The small doors of a gas-flushed transfer chamber each have a framed pane. This is the frame's upright on the hinge side, and one design must serve doors that open left or right.

Datum: mid-length, outer edge and front face.
- Corner pieces leave 280 mm between them. Their legs, 16.7 x 8.7 mm and 22 mm long, are bonded inside with 0.15 mm all round.
- Panes of 3 or 5 mm, each in rubber edging that seals at 7 mm width. Mid-plane 5 mm behind the front face; 12 mm of cover, starting 20 mm from the outer edge.
- Two hinges on the outer edge, centred at ±102 mm. Each has two 3 mm blind rivets 26 mm apart, 6 mm behind the front face.
- A stick-on seal, 7 mm wide, runs along the inner side of the back.
- Door: up to 1 kg and 290 mm wide.
- 400 a year, for -20 to +70 °C.

Hanging from its hinges, the door pulls on them with 9.8 N × 149 / 204 = 7 N, so a thin wall is enough and the joints decide the shape.

I extrude a 20 x 12 mm tube in 6063-T6 with 1.5 mm walls. Its 17 x 9 mm hollow takes the corner legs with their bond line. Two 12 mm lips form the 7 mm groove, flush with the front. Behind them the tube's back stays flat and unpierced for the seal.

The bar is sawn to 280 mm, drilled and anodised. Four 3.1 mm holes go through the outer wall only, at ±89 and ±115 mm. The outer ones lie just short of the corner legs, which reach in to 118 mm, so the rivet tails have room to spread. The pattern is the same about mid-length, so the bar can be turned end for end and fits doors of either hand. The lips run the full length.

CAD program (OpenSCAD, mm):

```openscad
// Hinge stile.

$fn = 96;

CORE = 20;
LIP = 12;
DOOR_T = 12;
EDGE_R = 1.5;
WALL = 1.5;
GROOVE = 7;
CH_H = 320;

// Door hinge
HINGE_PLACES = [-102, 102];
HINGE_PITCH = 26;
HINGE_RIVET = 3;
RIVET_PLAY = 0.1;

eps = 0.01;

module lips(arm, depth = LIP) {
    // the die rounds their tips to R0.4
    for (y = [0, WALL + GROOVE])
        translate([arm, y])
            square([depth, WALL]);
}

module door_section() {
    difference() {
        hull() {
            for (y = [EDGE_R, DOOR_T - EDGE_R])
                translate([EDGE_R, y])
                    circle(r = EDGE_R);
            translate([EDGE_R, 0])
                square([CORE - EDGE_R, DOOR_T]);
        }
        translate([WALL, WALL])
            square([CORE - 2 * WALL, DOOR_T - 2 * WALL]);
    }
    lips(CORE);
}

module door_hinge_holes(d = HINGE_RIVET + RIVET_PLAY, depth = 2 * WALL) {
    for (c = HINGE_PLACES, side = [-1, 1])
        translate([-eps, DOOR_T / 2, c + side * HINGE_PITCH / 2])
            rotate([0, 90, 0])
                cylinder(d = d, h = depth + eps);
}

side = CH_H;

difference() {
    linear_extrude(height = side - 2 * CORE, center = true)
        door_section();
    door_hinge_holes();
}
```
